- Cross bearer, one at each end of a lift-out basin in a potting table. Two side bearers lie across the pair and carry the basin's rim.
- Datum: midway between the long aprons, on the line joining their mortise centres.
- Apron faces 430 mm apart; mortises round-ended, 37 mm wide, 8.2 mm high, 13 mm deep.
- Side bearers, 18 mm wide and 25 mm high, sit 21 mm above the datum, centred 169 mm each side of it. A 3.5 x 45 mm screw comes down through the middle of each.
- At the side bearers' underside, the basin's end wall is 22.6 mm from the datum line; it slopes away at 5° below that.
- Load: 48 N down at each side bearer with the basin full.
- Splashed daily. 4,000 a year.

With only 48 N at each seat, the screws and the basin set the section. I choose oiled acacia, 40 mm wide and 25 mm high, lying flat.

The 40 mm width puts the edge 20 mm from the centreline, 2.6 mm from the basin's wall. The bearer can thus locate the basin without gripping it. The screws enter 20 mm; their 2.5 mm pilots are 21 mm deep and leave 4 mm of wood below.

The tenons are 30 x 8 x 12 mm and flush with the underside. That puts the top face 21 mm above the mortise centre, as the side bearers need, and lets the router cut both tenons from one side in one set-up. The cutter runs out into the tenon's edges at the shoulders, leaving a 23 mm neck: 48 / (23 x 8) = 0.26 MPa in shear.

CAD program (OpenSCAD, mm):

```openscad
// Bearer, lying along x with its top toward +z. The origin is the middle of the board, 8.5 mm above the datum between the mortise centres.

$fn = 96;

EASE = 1.5; // radius on the edges of the wood
ROOM = 1;
BEARER_TENON = [30, 8, 12];
RELIEF_R = 3.5; // the cutter runs out into both edges of a tenon, so that its shoulders close
PILOT = 2.5;
LONG_SCREW = 45;
FRAME_D = 500;
LEG_D = 50;
LEG_Y = (FRAME_D - LEG_D) / 2;
APRON_T = 20;
BOWL_W = 315;
BOWL_PLAY = 2.5;
SIDE_BEARER_W = 18;
SIDE_BEARER_H = 25;
BEARER_W = 40;
BEARER_H = 25;
SIDE_BEARER_Y = (BOWL_W + SIDE_BEARER_W) / 2 + BOWL_PLAY;
BEARER_L = 2 * LEG_Y - APRON_T;
BEARER_TENON_Z = (BEARER_TENON[1] - BEARER_H) / 2;
ENDS = [-1, 1];
eps = 0.01;

// Moulded stock along x, with eased edges.
module board(length, width, height) {
    rotate([90, 0, 90])
        linear_extrude(height = length, center = true)
            offset(r = EASE)
                offset(delta = -EASE)
                    square([width, height], center = true);
}

// A board with a tenon beyond each end.
module tenoned(length, width, height, tenon, z = 0) {
    wide = tenon[0];
    thick = tenon[1];
    long = tenon[2];
    shoulder = length / 2;
    tip = shoulder + long;
    edge = wide / 2;

    board(length, width, height);
    translate([0, 0, z])
        linear_extrude(height = thick, center = true)
            difference() {
                square([2 * tip, wide], center = true);
                for (end = ENDS, side = ENDS)
                    translate([end * (shoulder + RELIEF_R), side * edge])
                        circle(r = RELIEF_R);
            }
}

difference() {
    tenoned(BEARER_L, BEARER_W, BEARER_H, BEARER_TENON, BEARER_TENON_Z);

    pilot_depth = LONG_SCREW - SIDE_BEARER_H + ROOM;
    for (end = ENDS)
        translate([end * SIDE_BEARER_Y, 0, BEARER_H / 2 - pilot_depth])
            cylinder(d = PILOT, h = pilot_depth + eps);
}
```
